Design the mount for the motor that turns a robot's base. It hangs inside a sealed casting with no air flow, so the mount must also carry the motor's heat away.

Datum: the base's turning axis, x forward, y sideways.
- The 400 W motor stands upright with its axis at x = −76.4. It has a 50 mm pilot, 3 mm high, four M4 threads on a 70 mm circle at 45°, and a 60 mm square body. It weighs 1.9 kg.
- Four aluminium posts with M5 threads end level at (0, ±54) and (−38, ±38).
- The belt runs along x and pulls with up to 185 N. The motor must shift 2 mm each way to tension it.
- The harness and the driven pulley's screws need a clear circle of 24 mm radius round the axis. Ahead of it the harness's loops rise to the mount's height, round (33, ±33), so the front must stay open.
- Motor and mount go in from below through a 146 mm round opening with a bay 70 mm wide, reaching to x = −122.

Yearly need: 3,000.

Heat decides the material. A 6 mm plate of 5052 aluminium takes it from the motor's flange to the four posts, and is stout enough for 1.9 kg and 185 N. The shape is flat, so it is laser cut and tumbled, with no tool to pay for.

Round the motor the plate is 64 mm wide, which passes the 70 mm bay. Ahead of it two arms spread to the posts. Their outermost corners lie under 69 mm from the axis, inside the 73 mm radius of the opening.

Between the arms the plate is open toward the front, where the harness's loops pass. Its nearest edge is 26 mm from the axis, so harness and pulley screws stay clear.

The pilot hole is 50.3 mm. The posts' screws pass through slots 5.5 mm wide that run along x and give 2 mm of travel each way.

The part in CadQuery (millimetres):

```python
"""S motor plate."""

import math
import cadquery as cq

CLEARANCE = {2.5: 2.9, 3: 3.4, 4: 4.5, 5: 5.5, 6: 6.6, 8: 9}
HTD5_PITCH = 5
BELT_TEETH, MOTOR_TEETH, DRIVEN_TEETH = 63, 24, 40
MOTOR_PILOT, MOTOR_CIRCLE, MOTOR_THREAD = 50, 70, 4


def pitch_radius(pitch, teeth):
    return pitch * teeth / (2 * math.pi)


def centres(pitch, teeth, motor, driven):
    """Distance between the pulleys that the belt's length gives."""
    step = pitch_radius(pitch, driven) - pitch_radius(pitch, motor)
    runs = pitch * (teeth - (motor + driven) / 2)
    return (runs + math.sqrt(runs ** 2 - 8 * step ** 2)) / 4


S_POSTS = [(x, y * side) for x, y in ((0, 54), (-38, 38)) for side in (-1, 1)]
S_PLATE_T = 6  # stout aluminium posts and plate lead the motor's heat into the deck
S_MOTOR_X = -centres(HTD5_PITCH, BELT_TEETH, MOTOR_TEETH, DRIVEN_TEETH)
SLOT_TRAVEL = 4


def mirrored(half):
    return half + [(x, -y) for x, y in half[::-1]]


corners = mirrored([(S_MOTOR_X - 32, -32), (-60, -32), (-50, -47), (-8, -65), (10, -65), (10, -46), (-26, -22)])

# Pilot and screw holes for a motor
motor_holes = (
    cq.Workplane("XY", origin=(S_MOTOR_X, 0, 0))
    .circle(MOTOR_PILOT / 2 + 0.15)
    .polarArray(MOTOR_CIRCLE / 2, 45, 360, 4)
    .circle(CLEARANCE[MOTOR_THREAD] / 2)
    .extrude(S_PLATE_T)
)

# A plate that slides in its slots to tighten the belt
slots = (
    cq.Workplane("XY")
    .pushPoints(S_POSTS)
    .slot2D(SLOT_TRAVEL + CLEARANCE[5], CLEARANCE[5])
    .extrude(S_PLATE_T)
)

result = (
    cq.Workplane("XY")
    .polyline(corners)
    .close()
    .extrude(S_PLATE_T)
    .edges("|Z")
    .fillet(4)
    .cut(motor_holes)
    .cut(slots)
)
```
